The thumb drops a used pipette tip by pressing this key 2.5 mm into the front of the handle, near its lower end, with up to 20 N. It moves in an oval opening 20.4 mm wide and 24.4 high in a 2 mm wall, and pushes a flat slide whose face lies 5 mm behind the wall's outside, from 0.8 to 10.4 mm above the opening's centre; a 2.2 mm screw, 8 mm long, through the 2 mm thick slide, 3.5 mm above that centre, holds the two together. Lower down the tip's flange leaves 5.2 mm behind the wall's outside, travel included; the key is wiped with isopropanol and used in either hand, and 20,000 are made a year.

Only the upper half of the key has room to reach back to the slide; below, the tip's flange is in the way. So the key is a shallow cup, and a screw boss and a cross rib stand out behind it above the centre only.

- It is injection moulded in PC, which is tough; isopropanol has to be tested, above all around the screw.
- The oval is 20 × 24 mm and leaves 0.2 mm all round in the opening.
- The face is dished and rises toward the foot, which stops a thumb from sliding off downward.
- Solid, the raised end would be nearly 12 mm thick and would sink as it cools. It is hollowed to a wall of about 1.8 mm, with 0.9 mm radii inside.
- The cross rib is 14 mm wide where it meets the slide, so the key does not rock sideways.
- The gate sits on a small lug at the top, hidden behind the wall.

The part in build123d (millimetres):

```python
"""Ejection key.

x and z start at the opening's centre, z up; y runs back from the cup's open back, 2.4 mm behind the wall's outside.
RELEASE_Y, KEY_SCREW_Z, KEY_Z and KEY_BACK are places in the whole handle; only their differences count here.
"""

from math import radians, tan
from build123d import *

DRAFT = 0.6
RIB = 1.4
SLOPE = tan(radians(DRAFT))
CORNER_R, GATE_LUG_W, GATE_LUG_L = 0.9, 3, 1.6
PILOT = 1.85
RELEASE_Y = (-12, -10)
KEY_SCREW_Z = 18.7
KEY_W = 20
KEY_H = 24
KEY_Z = 15.2
KEY_BACK = -14.6


def depth(y):
    """The sketch plane (x, z) at y; it faces the front."""
    return Plane.XZ.offset(-y)


def block(x0, x1, y0, y1, z0, z1):
    return Solid.make_box(x1 - x0, y1 - y0, z1 - z0, Plane((x0, y0, z0)))


def frustum(*ends):
    """A solid between two rectangles: x, x, z, z at y."""
    return Solid.make_loft([Wire.make_polygon([(x0, y, z0), (x1, y, z0), (x1, y, z1), (x0, y, z1)]) for x0, x1, z0, z1, y in ends], ruled=True)


def rib(x0, x1, z0, z1, top, root, slope=SLOPE):
    """A block with these sizes at y = top, which grows by the draft toward y = root."""
    g = abs(root - top) * slope
    return frustum((x0, x1, z0, z1, top), (x0 - g, x1 + g, z0 - g, z1 + g, root))


def boss(x, z, d, top, root):
    """A round boss or hole, d across at y = top, which grows by the draft toward y = root."""
    high = abs(root - top)
    return Solid.make_cone(d / 2, d / 2 + high * SLOPE, high, Plane((x, top, z), z_dir=(0, root - top, 0)))


def key_form(inset):
    """An oval button whose dished face rises toward the foot."""
    with BuildPart() as form:
        with BuildSketch(depth(0)):
            Ellipse(KEY_W / 2 - inset, KEY_H / 2 - inset)
        with BuildSketch(depth(-16)):
            Ellipse(KEY_W / 2 - inset - 0.3, KEY_H / 2 - inset - 0.3)
        loft()
        with BuildSketch(Plane.YZ):
            with BuildLine():
                dish = ThreePointArc((1.3 * inset - 15, -13), (inset - 6.3, 0), (inset - 3.7, 13))
                Polyline(dish @ 1, (-20, 13), (-20, -13), dish @ 0)
            make_face()
        extrude(amount=KEY_W, both=True, mode=Mode.SUBTRACT)
    return form.part


screw_z, foot = KEY_SCREW_Z - KEY_Z, RELEASE_Y[0] - KEY_BACK
feet = boss(0, screw_z, 5, foot, -16) + rib(-KEY_W / 2, KEY_W / 2, screw_z - 2.7, screw_z - 1.4, foot, -16)
with BuildPart() as pockets:  # between skirt, boss and ribs
    add(key_form(1.8))
    add([feet, rib(-RIB / 2, RIB / 2, -KEY_H / 2, screw_z, 0, -16)], mode=Mode.SUBTRACT)
    fillet([e for e in pockets.edges() if e.bounding_box().min.Y < -1], CORNER_R)
with BuildPart() as part:
    add(key_form(0))
    fillet([e for e in part.edges() if e.bounding_box().max.Y < -1], 1.8)
    add(pockets.part, mode=Mode.SUBTRACT)
    add(feet & block(-7, 7, 0, 5, 0, 7))
    with BuildSketch(depth(0)):  # a lug carries the gate behind the shell's wall
        Ellipse(KEY_W / 2, KEY_H / 2)
        with Locations((0, KEY_H / 2)):
            Rectangle(GATE_LUG_W, 2 * RIB, mode=Mode.INTERSECT)
    extrude(amount=-GATE_LUG_L)
    add(boss(0, screw_z, PILOT - 0.05, -3.9, foot), mode=Mode.SUBTRACT)

result = part.part
```
